A wire-riding robot has service openings in the 3 mm skin of its flanks, and this cover keeps rain off them. It is opened in the field to change a battery or a fuse. Measured aft from the front edge of the first opening and from mid-height, the openings reach to 322 mm and up to 78 mm above and below. Screw heads inside stand up to 2.2 mm proud of the skin. Four M4 threads lie 3 mm behind the skin's outer face, at 204 and 312 mm, 41 mm above and below the middle. Nothing can be screwed near the front edge, where the skin has no frame behind it. The inside is drained, so the cover needn't be watertight. 80 are needed a year.

With threads only at the rear, the front needs another hold. A hook 60 mm wide reaches 4 mm behind the skin's edge, with 0.3 mm of play, and four M4 screws close the other end. The crew puts the hook in, slides the lid forward and turns four screws.

At 80 a year a mould for a tray 338 mm long doesn't pay, so it is printed in PA12. Printing also makes the undercut hook in one piece with the lid.

The lid is 8 mm deep with a 2.5 mm skin, which leaves 5.5 mm inside for the proud screw heads. Three cross ribs stiffen the long face. The screws go through solid 14 mm bosses that stand on the pod's skin, so tightening them doesn't bend the lid. Their heads are sunk 2.4 mm.

The model, in CadQuery:

```python
"""Pod lid."""

import cadquery as cq

CLEAR = {2: 2.4, 2.5: 2.9, 3: 3.4, 4: 4.5, 5: 5.5, 6: 6.6, 10: 11}
SHELL_T = 3
LID_Y, LID_H, LID_DEPTH, LID_WALL, BAY_Z = (172, 510), 168, 8, 2.5, -125
SERVICE_WINDOW = (186, 372, 140)  # over the lid of the electronics box
HANGER_Y = (106, 390)
TAIL_RIB_Y = 498
LID_SCREWS = (BAY_Z + 41, BAY_Z - 41)
PACK_Y = 445


def lid_screws():
    return [(y, z) for y in (HANGER_Y[1], TAIL_RIB_Y) for z in LID_SCREWS]


def make_pod_lid():
    """Hooks under the service window's front edge, which lies at x = 186. x runs aft, z out of the flank; y = 0 at mid-height, z = 0 on the skin's outer face."""
    middle, length = sum(LID_Y) / 2, LID_Y[1] - LID_Y[0]
    bosses = [(y, z - BAY_Z) for y, z in lid_screws()]
    lid = (
        cq.Workplane("XY")
        .center(middle, 0)
        .rect(length, LID_H)
        .extrude(LID_DEPTH)
        .edges("|Z")
        .fillet(14)
        .faces(">Z")
        .edges()
        .chamfer(3)
    )

    pocket_depth = LID_DEPTH - LID_WALL
    ribs = (
        cq.Workplane("XY")
        .pushPoints([(x, 0) for x in (SERVICE_WINDOW[0] + 30, SERVICE_WINDOW[1] - 20, PACK_Y)])
        .rect(LID_WALL, LID_H)
        .extrude(pocket_depth)
    )
    posts = cq.Workplane("XY").pushPoints(bosses).circle(7).extrude(pocket_depth)
    pocket = (
        cq.Workplane("XY")
        .center(middle, 0)
        .rect(length - 2 * LID_WALL - 2, LID_H - 2 * LID_WALL - 2)
        .extrude(pocket_depth)
        .edges("|Z")
        .fillet(11)
        .cut(ribs)
        .cut(posts)
    )

    edge, under = SERVICE_WINDOW[0] + 0.5, -SHELL_T - 0.3
    hook = (
        cq.Workplane("XZ")
        .polyline([
            (edge, LID_DEPTH - 1),
            (edge + 4, LID_DEPTH - 1),
            (edge + 4, under - 3),
            (edge - 4.5, under - 3),
            (edge - 4.5, under - 1),
            (edge - 3, under),
            (edge, under),
        ])
        .close()
        .extrude(30, both=True)
    )

    return (
        lid.cut(pocket)
        .union(hook)
        .faces(">Z")
        .workplane(origin=(0, 0, LID_DEPTH))
        .pushPoints(bosses)
        .cboreHole(CLEAR[4], 8.4, 2.4)
    )


result = make_pod_lid()
```
